Two posts hold up the top plate of a small vertical lift. This is the right-hand one; it also carries a bracket for a swinging shield. Datum: the middle of its foot on the floor plate.

- The top plate's underside is 279.65 mm above the floor plate.
- Two M4 screws enter from below and two from above, each pair 18 mm apart from front to back. They reach in at most 10 mm.
- The bracket lies on the outer side, with M4 screws on the centreline at heights 70.65 and 82.65.
- If the lift runs into the top plate and stalls at 140 N, this post takes about 75 N in tension. If it stalls at its load, 106 mm in front, the post takes 27 N forward or back at its top.
- Moving parts pass 5.5 mm from its middle on the inner side.
- Indoor use, 400 a year.

A flat bar does this job, so I saw it to length from aluminium stock, then drill, tap and anodise it. The sawn length of 279.65 sets the top plate's height, so the ends must be square.

The section is 8 x 32. The 8 mm thickness leaves 2 mm of metal on each side of the M4 threads in the ends, and 1.5 mm of air to the moving parts. The 32 mm width takes the two screws 18 mm apart, and this spacing keeps the post from rocking forward and back. Strength hardly matters: 75 N over 256 mm² is 0.3 MPa, and 27 N at the top bends the foot with about 6 MPa.

The end holes are 13 deep, so a screw that reaches in 10 mm cannot bottom. The two bracket holes run right through the 8 mm and are tapped, so the bracket needs no nuts on the side where parts move.

CAD program (build123d, mm):

```python
"""Right upright."""

from build123d import *

CHASSIS_Z, CHASSIS_T = 59, 6.35
CHASSIS_TOP = CHASSIS_Z + CHASSIS_T
UPRIGHT = (8, 32)
UPRIGHT_SCREW = 9
BEAM_Z = 345
BRACKET_SCREWS_Z = (136, 148)
LOW = (Align.CENTER, Align.CENTER, Align.MIN)
HIGH = (Align.CENTER, Align.CENTER, Align.MAX)
UP = (0, 0, 1)
DOWN = (0, 0, -1)
RIGHT = (1, 0, 0)
SIDES = (1, -1)


def facing(x, y, z, way=UP):
    """A place whose z axis points this way."""
    return Plane((x, y, z), z_dir=way).location


def bores(places, d, depth=400, sink=0):
    """Holes, to be subtracted; each goes down from its place. sink: the diameter of a countersink."""
    with BuildPart(mode=Mode.PRIVATE) as p:
        Cylinder(d / 2, depth, align=HIGH)
        if sink:
            Cone(d / 2, sink / 2, (sink - d) / 2, align=HIGH)
    return [(place if isinstance(place, Location) else Pos(*place)) * p.part for place in places]


width = UPRIGHT[1]
holes = [(0, z) for z in BRACKET_SCREWS_Z]
d = 4

height = BEAM_Z - CHASSIS_TOP
with BuildPart() as p:
    with Locations((0, (width - UPRIGHT[1]) / 2)):
        Box(UPRIGHT[0], width, height, align=LOW)
    add(bores([facing(0, s * UPRIGHT_SCREW, z, way) for s in SIDES for z, way in ((0, DOWN), (height, UP))], 4, 13), mode=Mode.SUBTRACT)
    add(bores([facing(UPRIGHT[0] / 2, y, z - CHASSIS_TOP, RIGHT) for y, z in holes], d), mode=Mode.SUBTRACT)

result = p.part
```
